This part is the backbone of a swinging mop unit: it covers a wet roller 40 mm across, 41 mm where the floor doesn't press its nap, and joins everything round it. From the roller's axis, 20 mm above the floor:
- end plates 224 mm apart, each with M3 screws 24 mm ahead and 9 mm up, and 36.5 mm behind and 9.4 mm up;
- a yoke's face 28 mm ahead, with M4 screws 9 mm up, in the middle and 60 mm to each side;
- a 5 mm spray tube 21.6 mm behind and 5 mm down;
- a trough 12.5 mm wide and high, centred 32 mm behind, top 5 mm up, which slides out endways with a 1 mm scraper on it.

The unit swings up 6.5 degrees about an axis 90 mm ahead and 16 mm up. The robot's floor lies 28 mm up, with a window 21 mm to either side of the roller; the dust bin and its guides cross over this window 33 mm up. Edges 10 mm high pass beneath. 1,000 a year.

Roller, spray tube and trough run the full length, so one constant section can serve them all: an extrusion in 6063, sawn to 224 mm, then drilled and tapped in a jig.

The arch has a 21 mm inside radius, 0.5 mm clear of the free nap, and is 1.5 mm thick. In front a nose 10 mm high gives the yoke's M4 threads about 9 mm of metal. Behind, an open groove carries the spray tube from below and leaves its jets open to the roller; the tube is bonded in.

The trough slides in a channel with 0.1 to 0.2 mm of play. A ledge 0.3 mm above the scraper keeps that down, and its thick corner takes the rear M3 threads.

The back stays low, 12.5 mm above the axis, because it swings furthest. At full lift its rear corner rises to 47.2 mm above the floor, 0.8 mm under the robot's floor, while the arch enters the window and rises to 52.8 mm, only 0.2 mm under the dust bin and its guides. The underside is 10.5 mm above the ground.

The model, in build123d:

```python
"""Roller hood. x runs across the robot, y to its rear, z up from the ground; the roller's axis lies at y = 80, z = 20."""

import math
from build123d import *

def polar(r, angle):
    return r * math.cos(math.radians(angle)), r * math.sin(math.radians(angle))


def polar_from(centre, r, angle):
    return tuple(c + d for c, d in zip(centre, polar(r, angle)))


ROLLER_Y = 80
ROLLER_D = 40
ROLLER_Z = ROLLER_D / 2
HOOD_X, HOOD_R, HOOD_T, HOOD_FRONT, HOOD_REAR, HOOD_TOP, HOOD_LOW = 112, 21, 1.5, 52, 120, 32.5, 10.5
HOOD_PORTS = [(56, 29), (116.5, 29.4)]
YOKE_Z = 29
YOKE_SCREW_XS = (-60, 0, 60)
NOSE_H = 10
SPRAY_D = 5
SPRAY_Y, SPRAY_Z = polar_from((ROLLER_Y, ROLLER_Z), (ROLLER_D + SPRAY_D) / 2 - 0.3, -13)  # between scraper and floor, its holes in the nap
TROUGH_Y = 112
TROUGH_W = 12.5
TROUGH_H = 12.5
SCRAPER_Z = 25
SCRAPER_T = 1
CUT = Mode.SUBTRACT
MIDDLE = ((0, 0),)


def facing(y):
    """The plane at y that looks to the front: x across, z up."""
    return Plane.XZ.offset(-y)


def across(x):
    """The plane at x that looks to the left: y across, z up."""
    return Plane.YZ.offset(x)


def rect(plane, w, h, r=0, at=MIDDLE, turn=0):
    with BuildSketch(plane) as sketch:
        with Locations(*at):
            RectangleRounded(w, h, r, rotation=turn) if r else Rectangle(w, h, rotation=turn)
    return sketch.sketch


def disc(plane, d, at=MIDDLE, bore=0):
    with BuildSketch(plane) as sketch:
        with Locations(*at):
            Circle(d / 2)
            if bore:
                Circle(bore / 2, mode=CUT)
    return sketch.sketch


def outline(plane, points, r=0):
    area = sum(x0 * y1 - x1 * y0 for (x0, y0), (x1, y1) in zip(points, [*points[1:], points[0]]))
    with BuildSketch(plane) as sketch:
        Polygon(*(points if area > 0 else points[::-1]), align=None)
        if r:
            fillet(sketch.vertices(), r)
    return sketch.sketch


def holes(plane, d, at, depth):
    extrude(disc(plane, d, at), amount=depth, mode=CUT)


ROLLER_AXIS, TROUGH_REAR, TROUGH_LOW = (ROLLER_Y, ROLLER_Z), TROUGH_Y + TROUGH_W / 2, SCRAPER_Z - TROUGH_H
PORT_DEPTH = 7
YOKE_SCREWS = [(x, YOKE_Z) for x in YOKE_SCREW_XS]
TUBE_HOLE = SPRAY_D + 0.1


def hood_section():
    """An arch over the roller with a nose for the yoke; behind it a seat for the spray bar, and a channel in which the trough slides."""
    lip, floor, rear, ledge = TROUGH_Y - TROUGH_W / 2 - 0.1, TROUGH_LOW - 0.2, TROUGH_REAR + 0.2, SCRAPER_Z + SCRAPER_T + 0.3
    inside = [(40, 0), (SPRAY_Y - 1, 0), (SPRAY_Y - 1, SPRAY_Z + 1.5), (lip, SPRAY_Z + 1.5), (lip, floor), (rear, floor), (rear, ledge), (rear - 5.2, ledge),
              (rear - 5.2, HOOD_TOP - HOOD_T), (ROLLER_Y, HOOD_TOP - HOOD_T), (ROLLER_Y, ROLLER_Z - 2), (40, ROLLER_Z - 2)]
    with BuildSketch() as section:
        add(disc(Plane.XY, 2 * (HOOD_R + HOOD_T), [ROLLER_AXIS]))
        add(rect(Plane.XY, ROLLER_Y - HOOD_FRONT, NOSE_H, at=[((ROLLER_Y + HOOD_FRONT) / 2, YOKE_Z)]))
        add(outline(Plane.XY, [(ROLLER_Y, HOOD_LOW), (HOOD_REAR, HOOD_LOW), (HOOD_REAR, HOOD_TOP), (ROLLER_Y, HOOD_TOP)]))
        add(rect(Plane.XY, 100, 2 * HOOD_LOW, at=[(ROLLER_Y, 0)]), mode=CUT)
        add(disc(Plane.XY, 2 * HOOD_R, [ROLLER_AXIS]), mode=CUT)
        add(disc(Plane.XY, TUBE_HOLE, [(SPRAY_Y, SPRAY_Z)]), mode=CUT)
        add(outline(Plane.XY, inside), mode=CUT)
        fillet(section.vertices(), 0.4)
    return section.sketch


with BuildPart() as hood:
    extrude(across(0) * hood_section(), amount=HOOD_X, both=True)
    for s in (1, -1):
        holes(across(s * HOOD_X), 3, HOOD_PORTS, -s * PORT_DEPTH)
    holes(facing(HOOD_FRONT), 4, YOKE_SCREWS, HOOD_FRONT - ROLLER_Y)

result = hood.part
```
